An underwater vehicle is pressed stern-first against piles with 400 N of thrust, and something must keep them off the end cap of its electronics hull. Two supports share one upright plane: a 30 mm round bar across the stern, centred 66 mm above the ground, and the rear edge of a 12 mm HDPE deck, centred at 294 mm. The cap, 146 mm across and centred at 183 mm, stops 6 mm short of that plane; two zinc discs on it, 20 mm across and 30 mm to each side of the middle, just reach the plane, and must be replaceable with everything in place. We build 60 vehicles a year.

The guard spans 228 mm between bar and deck, and may bend less than 6 mm. I rout it from 15 mm HDPE, which shrugs off scrapes and needs no protection from sea water. At 140 mm wide it covers nearly all of the cap.

With 400 N in the middle the moment is 400 × 228 / 4 = 22.8 N m. Two 28 mm windows, through which the zincs are changed, leave 84 mm of width there, so the stress is 22,800 / (84 × 15² / 6) = 7 MPa. It bends 3 to 4 mm at first. Creep under steady pressing, or a sharp blow, could still close the gap, and both need a test.

Two M6 countersunk screws go into the bar. Two tapping screws go into the deck's edge, with their heads in 5 mm counterbores, so nothing stands proud to catch. The outer edges are rounded by 3 mm so that the guard slides off ropes.

CAD program (CadQuery, mm):

```python
"""Stern guard. Cut from 15 mm HDPE plate, and drawn lying flat: x runs to starboard from the middle, y up from the ground, z aft from the plane of the bar and the deck's edge. Backing into a wall or a pile, it takes the blow for the hull; the hull's anodes are changed through its two windows."""

import cadquery as cq

SIDES = (1, -1)  # starboard, port
CLEAR = {3: 3.4, 4: 4.5, 5: 5.5, 6: 6.6, 8: 9}  # ISO 273 medium
SINK = {3: 6.72, 4: 8.96, 5: 11.2, 6: 13.44}  # ISO 10642 heads
SIDE_T, SIDE_EDGE = 15, 3
BUMPER_Z = 66
GUARD_W, GUARD_LOW, GUARD_HIGH, GUARD_R, GUARD_SCREW_Y, GUARD_SEAT = 140, 50, 304, 12, 50, 5
ZINC_D = 20
DECK_Z = 288
DECK_T = 12
HULL_Z = 183
REAR_ZINC_Y = 30
GUARD_TOP_SPOTS, GUARD_LOW_SPOTS = ([(s * GUARD_SCREW_Y, z) for s in SIDES] for z in (DECK_Z + DECK_T / 2, BUMPER_Z))
GUARD_WINDOWS, GUARD_WINDOW_D = [(s * REAR_ZINC_Y, HULL_Z) for s in SIDES], ZINC_D + 8

guard = (
    cq.Workplane("XY")
    .center(0, (GUARD_LOW + GUARD_HIGH) / 2)
    .rect(GUARD_W, GUARD_HIGH - GUARD_LOW)
    .extrude(SIDE_T)
    .edges("|Z").fillet(GUARD_R)
    .faces(">Z").edges().fillet(SIDE_EDGE)
)

guard = (
    guard.faces(">Z").workplane(origin=(0, 0, SIDE_T))
    .pushPoints(GUARD_WINDOWS).hole(GUARD_WINDOW_D)
    .pushPoints(GUARD_TOP_SPOTS).cboreHole(CLEAR[5], 10, GUARD_SEAT)
    .pushPoints(GUARD_LOW_SPOTS).cskHole(CLEAR[6], SINK[6], 90)
)

result = guard
```
